Top cover of a waterproof steering servo: it closes the gears, holds the upper shaft ends and mounts the servo. Datum: centre of its lower face, which also rests on the car's tray; X along, Z up, mm.

- Deck below: 39.9 x 19.9, O-ring 0.74 inside the edge; lips 0.9 high, outer radius 8.8 about X = ±10.
- Tray screws: 48.5x10, holes 4.5.
- Case screws: 1.7, on 34.9 x 14.9, entering 5.1.
- Output, X = -10: wheel Ø17.2, Z 2.3–5.7; bearing 6x10x3 from Z 8.5, 125 N; shaft ring 6x1 above it; horn from Z 13.5.
- Stop pin Ø2, radius 6.3, top at Z 8: ends at ±90° from -X, 159 N.
- Gears: X = 1, Ø16.5 to Z 0.15, Ø14.8 to 8.2; X = 10, Ø14.8 to 2, Ø9.6 to 5.7, Ø4.4 to 8.2; bushes Ø4x1.8 above both, from Z 8.3.
- Labels: 15.7x9.5 top, Ø10.8 side, centred at Z 2 and lapping 3.4 onto the deck.

Room: 62x22. Mud, hosing. 60,000 yearly.

One moulding in PA6-GF30 can be cover, bearing housing and mounting, so the upper bearing's load goes straight to the tray. It parts under the ears, with 0.6 to 1 degree of draft.

The side walls are about 1 mm thick and follow the gears. The ears are 3.5 mm, with a bead along the middle and a blended root. Their holes open to the end by slots.

A conical boss holds the bearing. Twelve flat lands, 0.03 mm a side too tight, grip it across the mould's scatter without cracking the ring of plastic. Above it a 7.6 mm gland squeezes the shaft ring by about 20%.

Two lugs stop the pin. They thicken from 1.4 to 4 mm at the root, where 159 N at 1.5 mm bends them to about 25 MPa.

The case screws form threads in 1.4 mm pilots. A raised pad, hollow underneath, takes the top label in a 0.4 mm recess.

CAD program (FreeCAD, mm):

```python
"""Gear cover. Z counts from the servo's underside, so the datum, the cover's lower face, lies at Z = 29.5."""

import FreeCAD as App
import Part
from FreeCAD import Vector
from math import cos, pi, radians, sin, tan

LENGTH, WIDTH, CORNER_R = 40, 20, 1
CASE_Z, DECK_Z, COVER_Z = 5, 26, 29.5  # the three joints
DRAFT, CORE_DRAFT = 1, 0.6
INSIDE_R = 0.3
OUTPUT_X = -10
LEDGE_Z, LEDGE_END_Z, LEDGE_R = 38.5, 37.1, 0.6
PLATEAU_Z, PLATEAU_W, NOSE = 40, 17.2, 2
RAMP_X, RAMP_END_X = 9.4, 11.4
NOTCHES, NOTCH_X, NOTCH_PITCH, NOTCH_W, NOTCH_DEPTH = 5, -13.3, 4, 2.3, 0.7
PAD_Z, PAD_W, PAD_X, PAD_END_X, PAD_FOOT_X = 41, 11.2, -2.2, 15.2, 17.8
RECESS_RIM, RECESS_DEPTH = 0.6, 0.4
BOSS_Z, BOSS_D, BOSS_TOP_D = 43, 13.3, 9.2
EAR_SPAN, EAR_W, EAR_T, EAR_R = 55.6, 18.2, 3.5, 0.7
MOUNT_PITCH, MOUNT_D, MOUNT_SLOT = (48.5, 10), 4.5, 2.3  # standard servo mounting pattern
BEAD_R, BEAD_END_X = 1.1, 24.6
EDGE_R, EAR_ROOT_R = 0.2, 0.4
BAY_R, ROOF_Z, SEAT_Z, POCKET_Z = 8.85, 38.4, 38, 39.4
WALL, BUSH_BOSS_D, SHAFT_HOLE_D = 1, 6, 6.3
LUG_T = 1.4
LUG_ROOT_T = 4
LEAD_IN = 0.3
CRUSH = 0.03
CRUSH_ROOM = 0.04
GLAND_D = 7.6
GLAND_H = 1.2
SCREW_PITCH = (34.9, 14.9)
CLEAR_D = 1.9
PILOT_D = 1.4
PILOT_DEPTH = 6
# Gears as (module, teeth)
FIRST_PINION, SECOND_WHEEL = (0.3, 12), (0.3, 48)
THIRD_PINION, OUTPUT_WHEEL = (0.4, 13), (0.4, 42)


def centres(pinion, wheel):
    module, teeth = pinion
    return module * (teeth + wheel[1]) / 2


CENTRE_X = OUTPUT_X + centres(THIRD_PINION, OUTPUT_WHEEL)
END_X = CENTRE_X + centres(FIRST_PINION, SECOND_WHEEL)
END_PLAY = 0.1
PIN_D = 2
BUSH_D = 4
BUSH_L = 1.8
BUSH_PRESS = 0.04
GEARS_TOP_Z = 37.7
COVER_BUSH_Z = GEARS_TOP_Z + END_PLAY
UPPER_OUTSIDE, UPPER_WIDTH = 10, 3  # upper bearing
OUTPUT_Z = 30.2
HUB_H = 1.6
OUTPUT_FACE = 3.4
WHEEL_TOP = HUB_H + OUTPUT_FACE
UP = Vector(0, 0, 1)


def inset(height, draft):
    """How far a drafted wall leans in over a height."""
    return height * tan(radians(draft))


def section(points, y=0):
    """A closed outline of (x or radius, z) points."""
    corners = [Vector(x, y, z) for x, z in points]
    return Part.Face(Part.makePolygon(corners + corners[:1]))


def cross_section(points, x):
    """A closed outline of (y, z) points."""
    corners = [Vector(x, y, z) for y, z in points]
    return Part.Face(Part.makePolygon(corners + corners[:1]))


def turned(points):
    """A solid of revolution round the output axis."""
    return section(points).revolve(Vector(0, 0, 0), UP, 360).translated(Vector(OUTPUT_X, 0, 0))


def joined(arcs):
    """A closed wire of arcs with straight lines between them."""
    edges = []
    for arc, following in zip(arcs, arcs[1:] + arcs[:1]):
        edges += [arc, Part.makeLine(arc.Vertexes[-1].Point, following.Vertexes[0].Point)]
    return Part.Wire(edges)


def rounded(length, width, r, z, x=0):
    """A rounded rectangle centred on (x, 0)."""
    dx, dy = length / 2 - r, width / 2 - r
    corners = [(dx, dy, 0), (-dx, dy, 90), (-dx, -dy, 180), (dx, -dy, 270)]
    return joined([Part.makeCircle(r, Vector(x + cx, cy, z), UP, a, a + 90) for cx, cy, a in corners])


def loft(lower, upper):
    return Part.makeLoft([lower, upper], True, True)


def drafted(length, width, r, z, height, draft, x=0):
    """A rounded block whose sides lean in toward its top."""
    lean = inset(height, draft)
    return loft(rounded(length, width, r, z, x),
                rounded(length - 2 * lean, width - 2 * lean, r - lean, z + height, x))


def edges_at(shape, z):
    return [e for e in shape.Edges if abs(e.BoundBox.ZMin - z) < 0.01 and abs(e.BoundBox.ZMax - z) < 0.01]


def grid(pitch):
    """The four corners of a hole pattern."""
    return [(sx * pitch[0] / 2, sy * pitch[1] / 2) for sx in (-1, 1) for sy in (-1, 1)]


def case_outline(z):
    """The outside of deck and cover, which lean in from the deck's lower face at DECK_Z."""
    lean = inset(max(z - DECK_Z, CASE_Z - z, 0), DRAFT)
    return rounded(LENGTH - 2 * lean, WIDTH - 2 * lean, CORNER_R - lean, z)


def bay_outline(z, radius):
    """The room round the output wheel and the second gear."""
    return joined([Part.makeCircle(radius, Vector(END_X, 0, z), UP, -90, 90),
                   Part.makeCircle(radius, Vector(OUTPUT_X, 0, z), UP, 90, 270)])


def crush_seat(x, z, d, height, lands):
    """A moulded seat whose flat lands crush on a part of diameter d: it grips across the mould's scatter without cracking."""
    corner_r = (d / 2 - CRUSH) / cos(pi / lands)
    angles = [2 * pi * i / lands for i in range(lands)]
    corners = [Vector(x + corner_r * cos(a), corner_r * sin(a), z) for a in angles]
    flats = Part.Face(Part.makePolygon(corners + corners[:1])).extrude(Vector(0, 0, height))
    return flats.common(Part.makeCylinder(d / 2 + CRUSH_ROOM, height, Vector(x, 0, z)))


def gear_bay():
    """The room in the gear cover; its roof follows the nose, the ledges and the ramp."""
    eave_z, end = LEDGE_Z - 2 * WALL, LENGTH / 2 - WALL
    bay = loft(bay_outline(COVER_Z, BAY_R), bay_outline(ROOF_Z, BAY_R - inset(ROOF_Z - COVER_Z, CORE_DRAFT)))
    along = section([(-end, COVER_Z), (-end, ROOF_Z - 1.2), (-end + 1.2, ROOF_Z), (RAMP_X, ROOF_Z),
                     (RAMP_END_X, LEDGE_Z - WALL), (end, LEDGE_END_Z - WALL), (end, COVER_Z)], -WIDTH)
    half = [(BAY_R + 0.1, COVER_Z), (BAY_R + 0.1, eave_z), (BAY_R - 1.4, ROOF_Z)]
    across = cross_section(half + [(-y, z) for y, z in half[::-1]], -LENGTH)
    return bay.common(along.extrude(Vector(0, 2 * WIDTH, 0))).common(across.extrude(Vector(2 * LENGTH, 0, 0)))


mouth_x = LENGTH / 2 - inset(COVER_Z - DECK_Z, DRAFT)
ear_top, pad_mid = COVER_Z + EAR_T, (PAD_X + PAD_END_X) / 2

# Shell, with a ledge that falls toward the far end
cover = loft(case_outline(COVER_Z), case_outline(LEDGE_Z))
fall = section([(RAMP_END_X, LEDGE_Z), (LENGTH / 2, LEDGE_END_Z), (LENGTH / 2, LEDGE_Z)], -WIDTH)
cover = cover.cut(fall.extrude(Vector(0, 2 * WIDTH, 0)))
cover = cover.makeFillet(LEDGE_R, [e for e in cover.Edges
                                   if e.BoundBox.ZMin > LEDGE_END_Z - 0.1 and abs(e.CenterOfMass.x - RAMP_END_X) > 0.1])

# Plateau with its nose and ramp, notched into short ribs along both edges
nose_x, foot_z = -mouth_x + inset(LEDGE_Z - COVER_Z, DRAFT), LEDGE_Z - LEDGE_R
plateau = section([(nose_x, foot_z), (nose_x, LEDGE_Z - 0.2), (-LENGTH / 2 + NOSE, PLATEAU_Z), (RAMP_X, PLATEAU_Z),
                   (RAMP_END_X, LEDGE_Z), (RAMP_END_X, foot_z)], -PLATEAU_W / 2).extrude(Vector(0, PLATEAU_W, 0))
plateau = plateau.makeFillet(EDGE_R, [e for e in plateau.Edges if e.BoundBox.ZMax > PLATEAU_Z - 0.1])
notches = [Part.makeBox(NOTCH_W, (WIDTH - PAD_W) / 2, NOTCH_DEPTH,
                        Vector(NOTCH_X + i * NOTCH_PITCH - NOTCH_W / 2, y, PLATEAU_Z - NOTCH_DEPTH))
           for i in range(NOTCHES) for y in (-WIDTH / 2, PAD_W / 2)]
cover = cover.fuse(plateau.cut(notches)).removeSplitter()

# Label pad and its recess
pad = loft(rounded(PAD_FOOT_X - PAD_X + 0.2, PAD_W + 0.3, 0.3, LEDGE_END_Z, (PAD_X + PAD_FOOT_X) / 2 - 0.1),
           rounded(PAD_END_X - PAD_X, PAD_W, 0.3, PAD_Z, pad_mid))
recess_l, recess_w, lean = PAD_END_X - PAD_X - 2 * RECESS_RIM, PAD_W - 2 * RECESS_RIM, inset(RECESS_DEPTH, 5)
recess = loft(rounded(recess_l - 2 * lean, recess_w - 2 * lean, 0.4 - lean, PAD_Z - RECESS_DEPTH, pad_mid),
              rounded(recess_l, recess_w, 0.4, PAD_Z, pad_mid))
cover = cover.fuse(pad.cut(recess)).removeSplitter()

# Conical output boss
boss = turned([(0, LEDGE_Z), (BOSS_D / 2, LEDGE_Z), (BOSS_D / 2, PLATEAU_Z + 0.15), (BOSS_TOP_D / 2, BOSS_Z), (0, BOSS_Z)])
boss = boss.makeFillet(2 * EDGE_R, edges_at(boss, BOSS_Z))
cover = cover.fuse(boss).removeSplitter()

# Ears with slotted holes, rounded rims, a blend at each root and a bead
ears = drafted(EAR_SPAN, EAR_W, EAR_R, COVER_Z, EAR_T, CORE_DRAFT)
ears = ears.makeFillet(EDGE_R, edges_at(ears, ear_top))
mount_x, slot_w, lean = MOUNT_PITCH[0] / 2, MOUNT_SLOT / 2, inset(EAR_T, CORE_DRAFT)
holes = []
for y in (-MOUNT_PITCH[1] / 2, MOUNT_PITCH[1] / 2):
    holes.append(Part.makeCone(MOUNT_D / 2, MOUNT_D / 2 + lean, EAR_T, Vector(mount_x, y, COVER_Z)))
    slot = cross_section([(y - slot_w, COVER_Z), (y + slot_w, COVER_Z),
                          (y + slot_w + lean, ear_top), (y - slot_w - lean, ear_top)], mount_x)
    holes.append(slot.extrude(Vector(EAR_SPAN - MOUNT_PITCH[0], 0, 0)))
holes += [hole.rotated(Vector(0, 0, 0), UP, 180) for hole in holes]
cover = cover.fuse(ears.cut(holes)).removeSplitter()

root_x = mouth_x - inset(EAR_T, DRAFT)
root_end, root_w = root_x + EAR_ROOT_R, EAR_W / 2 - 2 * EDGE_R
roots = Part.makeBox(2 * root_end, 2 * root_w, 2 * EAR_ROOT_R, Vector(-root_end, -root_w, ear_top - EAR_ROOT_R))
roots = roots.cut([Part.makeCylinder(EAR_ROOT_R + 0.01, EAR_W,
                                     Vector(side * (root_end - 0.02), -EAR_W / 2, ear_top + EAR_ROOT_R), Vector(0, 1, 0))
                   for side in (-1, 1)])
cover = cover.fuse(roots).removeSplitter()

bead_z, bead_x, diagonal = ear_top - 0.15, BEAD_END_X - BEAD_R, BEAD_R * sin(pi / 4)
bead = Part.Face(joined([
    Part.Arc(Vector(BEAD_END_X, 0, bead_z), Vector(bead_x + diagonal, 0, bead_z - diagonal),
             Vector(bead_x, 0, bead_z - BEAD_R)).toShape(),
    Part.Arc(Vector(-bead_x, 0, bead_z - BEAD_R), Vector(-bead_x - diagonal, 0, bead_z - diagonal),
             Vector(-BEAD_END_X, 0, bead_z)).toShape(),
])).revolve(Vector(0, 0, bead_z), Vector(1, 0, 0), 360)
cover = cover.fuse(bead).removeSplitter()

# Gear bay, and the pocket under the pad
cover = cover.cut(gear_bay())
pocket_z = LEDGE_END_Z - 2 * WALL
pocket = drafted(PAD_END_X - WALL - CENTRE_X, PAD_W - 2 * WALL, 1, pocket_z, POCKET_Z - pocket_z, DRAFT,
                 (CENTRE_X + PAD_END_X - WALL) / 2)
pocket = pocket.makeFillet(INSIDE_R, edges_at(pocket, POCKET_Z))
cover = cover.cut(pocket)

# Seats for the upper bearing, the shaft ring and two pin bushes
cover = cover.fuse(Part.makeCylinder(UPPER_OUTSIDE / 2 + WALL, WALL, Vector(OUTPUT_X, 0, SEAT_Z)))
for x in (CENTRE_X, END_X):
    cover = cover.fuse(Part.makeCylinder(BUSH_BOSS_D / 2, POCKET_Z - SEAT_Z + 0.2, Vector(x, 0, SEAT_Z)))
cover = cover.removeSplitter()
seat_r, gland_z = UPPER_OUTSIDE / 2, SEAT_Z + UPPER_WIDTH
cover = cover.cut(crush_seat(OUTPUT_X, SEAT_Z, UPPER_OUTSIDE, UPPER_WIDTH, 12))
cover = cover.cut(turned([(0, SEAT_Z), (seat_r + LEAD_IN, SEAT_Z), (seat_r - LEAD_IN, SEAT_Z + 2 * LEAD_IN),
                          (GLAND_D / 2, gland_z), (GLAND_D / 2, gland_z + GLAND_H),
                          (SHAFT_HOLE_D / 2, gland_z + GLAND_H), (SHAFT_HOLE_D / 2, BOSS_Z), (0, BOSS_Z)]))
for x in (CENTRE_X, END_X):
    seat = Vector(x, 0, SEAT_Z)
    cover = cover.cut(Part.makeCylinder((BUSH_D - BUSH_PRESS) / 2, COVER_BUSH_Z + BUSH_L - SEAT_Z, seat))
    cover = cover.cut(Part.makeCone(BUSH_D / 2 + 0.2, BUSH_D / 2 - 0.1, LEAD_IN, seat))

# Two buttressed lugs that end the stop pin's swing; the motor stalls on them with 160 N
face, lug_z, lug_top = OUTPUT_X + PIN_D / 2, OUTPUT_Z + WHEEL_TOP + 0.3, LEDGE_Z - 0.05
lug = [(face, lug_z), (face + LUG_T, lug_z), (face + LUG_ROOT_T, SEAT_Z), (face + LUG_ROOT_T, lug_top), (face, lug_top)]
for side in (-1, 1):
    root = section(lug, side * (seat_r + LEAD_IN))
    cover = cover.fuse(root.extrude(Vector(0, side * (BAY_R + 0.2 - seat_r - LEAD_IN), 0)))
cover = cover.removeSplitter()

# Pilot holes for the case screws
for x, y in grid(SCREW_PITCH):
    mouth = Vector(x, y, COVER_Z)
    cover = cover.cut(Part.makeCone(PILOT_D / 2, PILOT_D / 2 - inset(PILOT_DEPTH, CORE_DRAFT), PILOT_DEPTH, mouth))
    cover = cover.cut(Part.makeCone(CLEAR_D / 2, PILOT_D / 2 - 0.05, 2 * LEAD_IN, mouth))

result = cover.removeSplitter()
Part.show(result)
```
